- Stands over a round circuit board on top of a steering unit. It holds a slip ring, an encoder read head and the top bearing of a turning cable tube.
- Datum: tube axis, top face of the board.
- Fixing points: M3 threads under the board on R34, at 30°, 150° and 270°; the screws pass through the board.
- Bearing 12 × 18 × 4, underside at 21.9.
- Encoder ring on the tube: disc Ø32 with its top at 16.4, hub Ø20 up to 21.4. Its set screw, at 18.9, needs a 1.5 key from the side, at −15°.
- Read head 14 × 8 × 2.5, to hang 0.5 above the disc, 15.5 from the axis.
- Slip ring: flange Ø44 seated at 29.4, three screws on R18.5 in line with the fixing points.
- Light loads; 80 a year.

The read head hangs 0.5 mm over the disc and is 2.5 mm high, so the bridge's underside lies at 19.4. From there to the slip ring's seat the body is 10 mm thick.

It is a round hub with three arms 10 mm wide, each on a leg 7.2 mm across and 19.4 mm long. The long screws run down through the legs and clamp the board too. Printed PA12 makes hub, arms and legs in one piece and is stiff enough for such loads.

A printed bore is not round enough for a thin bearing, so the 18.03 mm seat is bored afterwards. It is 0.03 mm loose and open below, so the bearing is bonded in; otherwise it would sink 0.5 mm on to the encoder's turning hub. The bearing then centres the bridge on the tube, and with it read head and slip ring. Below the seat a 22 mm recess clears the encoder's hub. A groove 4 mm wide and 1.5 mm deep in the underside lets the key reach the set screw. The slip ring's screws cut into 2.3 mm pilot holes.

The model, in CadQuery:

```python
"""Slip ring bridge. The cable tube's bearing centres it, and with it the read head and the slip ring.
Z = 0 is the underside of hub and arms, 19.4 above the board's top face. Heights named _AT count from a level 145.6 below that face."""

from math import cos, radians, sin
import cadquery as cq

SPOKES = (30, 150, 270)
SPOKE_W = 10
BOARD_T = 1.6
BOARD_BOLT_R = 34
BOSS_R = 4
CARTRIDGE_H = 133
CAP_T = 8
CAP_BOSS_H = 3
STEER_BOARD_AT = CARTRIDGE_H + CAP_T + CAP_BOSS_H
TUBE_BEARING = (12, 18, 4)
TUBE_BEARING_AT = 167.5
OUTPUT_HUB_D = 20
BRIDGE_AT = 165
BRIDGE_T = 10
SLIP_BOLT_R = 18.5
HEX_KEY_WAY = (4, 1.5)
CLEAR = {3: 3.4, 4: 4.5, 5: 5.5, 6: 6.6, 8: 9}
PILOT = 2.3  # for 2.9 tapping screws in nylon and in aluminium sheet


def polar(radius, *angles):
    return [(radius * cos(radians(a)), radius * sin(radians(a))) for a in angles]


BOARD_BOLTS = polar(BOARD_BOLT_R, *SPOKES)
SLIP_BOLTS = polar(SLIP_BOLT_R, *SPOKES)
STEER_BOARD_TURN = 15
BRIDGE_LEG = BRIDGE_AT - STEER_BOARD_AT - BOARD_T
BRIDGE_SEAT_D = TUBE_BEARING[1] + 0.03
BRIDGE_SEAT_TOP = TUBE_BEARING_AT + TUBE_BEARING[2] - BRIDGE_AT

bridge = cq.Workplane("XY").circle(SLIP_BOLT_R + 1.5).extrude(BRIDGE_T)
for angle in SPOKES:
    arm = (
        cq.Workplane("XY")
        .transformed(rotate=(0, 0, angle))
        .center(BOARD_BOLT_R / 2, 0)
        .slot2D(BOARD_BOLT_R + SPOKE_W, SPOKE_W)
        .extrude(BRIDGE_T)
    )
    bridge = bridge.union(arm)

for d, top in (
    (TUBE_BEARING[1] - 2, BRIDGE_T),
    (BRIDGE_SEAT_D, BRIDGE_SEAT_TOP),
    (OUTPUT_HUB_D + 2, BRIDGE_SEAT_TOP - TUBE_BEARING[2]),
):
    bridge = bridge.cut(cq.Workplane("XY").circle(d / 2).extrude(top))

# a key reaches the encoder ring's set screw while the tube stands with it at -15 degrees
key_way = (
    cq.Workplane("XY")
    .transformed(rotate=(0, 0, -STEER_BOARD_TURN))
    .box(BOARD_BOLT_R, *HEX_KEY_WAY, centered=(False, True, False))
)
bridge = bridge.cut(key_way)

legs = cq.Workplane("XY").pushPoints(BOARD_BOLTS).circle(BOSS_R - 0.4).extrude(-BRIDGE_LEG)
bridge = bridge.union(legs)

top_plane = cq.Workplane("XY", origin=(0, 0, BRIDGE_T))
board_holes = top_plane.pushPoints(BOARD_BOLTS).circle(CLEAR[3] / 2).extrude(-(BRIDGE_T + BRIDGE_LEG))
slip_holes = top_plane.pushPoints(SLIP_BOLTS).circle(PILOT / 2).extrude(-BRIDGE_T)

result = bridge.cut(board_holes).cut(slip_holes)
```
